- Ends a robot's forearm and gives the wrist bracket something solid to screw to.
- Forearm: 30 mm square aluminium tube. Its end is milled inside to 27.5 mm square with 2.5 mm corner radii, 10.5 mm deep.
- Datum: the tube's end face. Four M3 screws enter through two opposite sides, 5 mm up the tube and 9 mm either side of its middle.
- The bracket, 2 mm sheet, lies square across the end. Two M4 x 12 screws hold it, 14 mm apart, on the line midway between the screwed sides.
- Load with a full hand held level: 1.2 N m of bending in any direction, and 10 N.
- The wrist must come off for repair without disturbing the tube.
- Two a year.

Tube walls this thin cannot hold the bracket's screws, so the plug is a solid block of 6061-T6, milled from both ends.

Its spigot is 27.45 mm square and 10 mm long, with 0.05 mm of play in the tube. Corner radii of 3 mm stay clear of the tube's 2.5 mm ones, so the flats locate it. A 30 mm square flange, 2 mm thick, stops against the tube's end and gives the bracket a full, flat seat.

The two M4 threads run through all 12 mm. Even if the screws alone took the bending as a pair, each would see 1.2 / 0.014 = 86 N, which is little for M4.

The side threads are M3, 7.5 mm deep, and their drilled cores stop 2.8 mm short of the M4 holes. Bracket and tube thus have separate screws, and the wrist can come off alone.

CAD program (OpenSCAD, mm):

```openscad
// Wrist plug.

$fn = 96;

PITCH = 0.5;  // M3
LEAD_IN = 0.4;
ARM_W = 30;
PLUG_L = 10;
PLUG_R = 3;
SEAT_W = 27.5;
PLUG_W = SEAT_W - 0.05;
ARM_SCREW_Y = 9;
ARM_SCREW_IN = 5;
ARM_SCREW_D = 3;
ARM_SCREW_DEPTH = 7.5;
WRIST_FLANGE = 2;
WRIST_SCREW_Y = 7;
WRIST_SCREW_D = 4;
EPS = 0.01;

// A blind thread along +z. Its core runs three pitches deeper.
module blind_thread(d, depth, pitch) {
    translate([0, 0, -EPS]) {
        cylinder(d = d, h = depth + EPS);
        cylinder(d = d - pitch, h = depth + 3 * pitch + EPS);
    }
}

// For the four screws that hold an arm tube on a plug.
module plug_holes(z) {
    for (s = [-1, 1], y = [-ARM_SCREW_Y, ARM_SCREW_Y])
        translate([s * PLUG_W / 2, y, z])
            rotate([0, -s * 90, 0])
                blind_thread(ARM_SCREW_D, ARM_SCREW_DEPTH, PITCH);
}

// The spigot that enters an arm tube.
module plug() {
    corner = PLUG_W / 2 - PLUG_R;
    hull()
        for (x = [-corner, corner], y = [-corner, corner])
            translate([x, y, 0]) {
                translate([0, 0, -EPS])
                    cylinder(r = PLUG_R, h = PLUG_L - LEAD_IN + EPS);
                translate([0, 0, PLUG_L - LEAD_IN])
                    cylinder(r1 = PLUG_R, r2 = PLUG_R - LEAD_IN, h = LEAD_IN);
            }
}

module wrist_plug_holes() {
    for (s = [-1, 1])
        translate([0, s * WRIST_SCREW_Y, -WRIST_FLANGE - EPS])
            cylinder(d = WRIST_SCREW_D, h = PLUG_L + WRIST_FLANGE + 2 * EPS);
}

difference() {
    union() {
        translate([-ARM_W / 2, -ARM_W / 2, -WRIST_FLANGE])
            cube([ARM_W, ARM_W, WRIST_FLANGE]);
        plug();
    }
    wrist_plug_holes();
    plug_holes(ARM_SCREW_IN);
}
```
